Under the 2 mm sheet of a hinged hatch cover, five cross beams end 22 mm inboard of the soft seal on the hinged side, and a 100 kg person treading there must not bend the sheet between them. Add a member that ties these ends together. From the edge of the seal that closes the aft end, the beams lie at 357, 762, 1,167, 1,572 and 1,977 mm, and hinges stand just outboard at 762 and 1,977 mm. A third hinge stands 453 mm aft of the same edge. The sheet runs on aft over that seal, and its outer edge, on the hinged side, is folded down to 6 mm above the deck. The front seal begins at 2,064 mm, and its corner is rounded at 30 mm. Cargo below allows no more than 60 mm of depth. It must not touch any seal. Each boat has two such covers; ten boats a year.

There are 22 mm between beam ends and seal, so the member must be narrow and get its stiffness from depth. A 20 x 40 x 2 mm box in 6063-T6, stood on edge, touches the beam ends and clears the seal by 2 mm.

The worst place is the aft end, which hangs 760 mm past the last hinge beside the box. The third hinge is 455 mm further aft, and only the sheet and its folded edge cross the seal towards it. 981 N x 0.76 m = 746 N m, and with 2.1 cm³ the box alone would see 355 MPa. 6063-T6 yields at about 170 MPa, and at less beside a weld, so the box can't carry a person there by itself. The cover's folded edge has to help: it lands on the deck after 6 mm of sag. To bend the box's end that far takes only 46 N, or 17 MPa, and the rest goes through the strip of sheet over the seal to the folded edge, and from there to the deck and the third hinge.

Midway between the hinges, 1,215 mm apart, 981 N x 1.215 m/4 = 298 N m, and the box alone would see 142 MPa. The sheet welded to it and the seal beside it take some of that, so the true stress is lower. The welded ends remain to be load tested, and so does that strip of sheet, with the 100 kg on the aft end.

It is sawn square to 2,025 mm. The aft end stops 2 mm from the seal there. The forward end stops 37 mm short of the front seal, which keeps it out of the rounded corner. There are no holes or mitres, so the same length fits either cover.

CAD program (build123d, mm):

```python
"""Edge girder. Z runs aft along it from its forward end, 2,027 mm from the aft seal; Y is its depth."""

import math
from functools import cache
from typing import NamedTuple
from build123d import *

sin, cos, tan = (lambda angle, f=f: f(math.radians(angle)) for f in (math.sin, math.cos, math.tan))
Z = Vector(0, 0, 1)


class Bar(NamedTuple):
    """A sawn length of stock along Z. start, end: (mitre, bevel). holes: (at, along, diameter, depth)."""

    kind: str
    w: float
    h: float
    wall: float
    length: float
    start: tuple = (0, 0)
    end: tuple = (0, 0)
    holes: tuple = ()


EDGE_GIRDER, BAY_EDGE_GIRDER = (Bar("box", 20, 40, 2, length) for length in (2025, 480))  # they carry the beams' ends along a leaf's hinged side


def rod(a, b, d, mode=Mode.ADD):
    add(Solid.make_cylinder(d / 2, (Vector(b) - a).length, Plane(a, z_dir=Vector(b) - a)), mode=mode)


def bore(a, b, d):
    rod(a, b, d, Mode.SUBTRACT)


def rounded(points, radii):
    """Lines and tangent arcs along an open run of corners."""
    points = [Vector(p) for p in points]
    edges, at = [], points[0]
    for a, b, c, r in zip(points, points[1:], points[2:], radii):
        u, v = (b - a).normalized(), (c - b).normalized()
        reach = r * tan(u.get_angle(v) / 2)
        if (b - u * reach - at).length > 1e-6:
            edges.append(Edge.make_line(at, b - u * reach))
        at = b + v * reach
        if r:
            edges.append(Edge.make_tangent_arc(b - u * reach, u, at))
    return edges + [Edge.make_line(at, points[-1])] * ((points[-1] - at).length > 1e-6)


def outline(corners):
    """A face from corners (x, y) or (x, y, fillet)."""
    points = [Vector(*c[:2]) for c in corners]
    radii = [c[2] if len(c) > 2 else 0 for c in corners]
    middle = (points[0] + points[-1]) / 2
    if 0 in radii:
        k = radii.index(0)
        return Face(Wire(rounded(points[k:] + points[: k + 1], radii[k + 1:] + radii[:k])))
    first, *others, last = rounded([middle, *points, middle], radii)
    return Face(Wire([*others, Edge.make_line(last @ 0, first @ 1)]))


def mirrored(half):
    return [*half, *((-c[0], *c[1:]) for c in reversed(half) if c[0])]


def section_of(kind, w, h, wall):
    with BuildSketch() as sketch:
        if kind in ("round", "tube"):
            Circle(w / 2)
            if wall:
                Circle(w / 2 - wall, mode=Mode.SUBTRACT)
        elif kind == "box":
            RectangleRounded(w, h, 1.5 * wall)
            RectangleRounded(w - 2 * wall, h - 2 * wall, 0.5 * wall, mode=Mode.SUBTRACT)
        elif kind == "channel":
            add(outline(mirrored([(w / 2, 0), (w / 2, h), (w / 2 - wall, h), (w / 2 - wall, wall)])))
        elif kind == "angle":
            Polygon((0, 0), (w, 0), (w, wall), (wall, wall), (wall, h), (0, h), align=None)
        else:
            Rectangle(w, h)
    return sketch.face()


@cache
def sawn(bar):
    with BuildPart() as piece:
        extrude(Pos(0, 0, -200) * section_of(*bar[:4]), bar.length + 400, Z)
        split(bisect_by=Plane((0, 0, 0), z_dir=(-tan(bar.start[0]), -tan(bar.start[1]), 1)))
        split(bisect_by=Plane((0, 0, bar.length), z_dir=(tan(bar.end[0]), tan(bar.end[1]), -1)))
        for at, along, d, depth in bar.holes:
            bore(at, along * depth + at, d)
    return piece.part


result = sawn(EDGE_GIRDER)
```
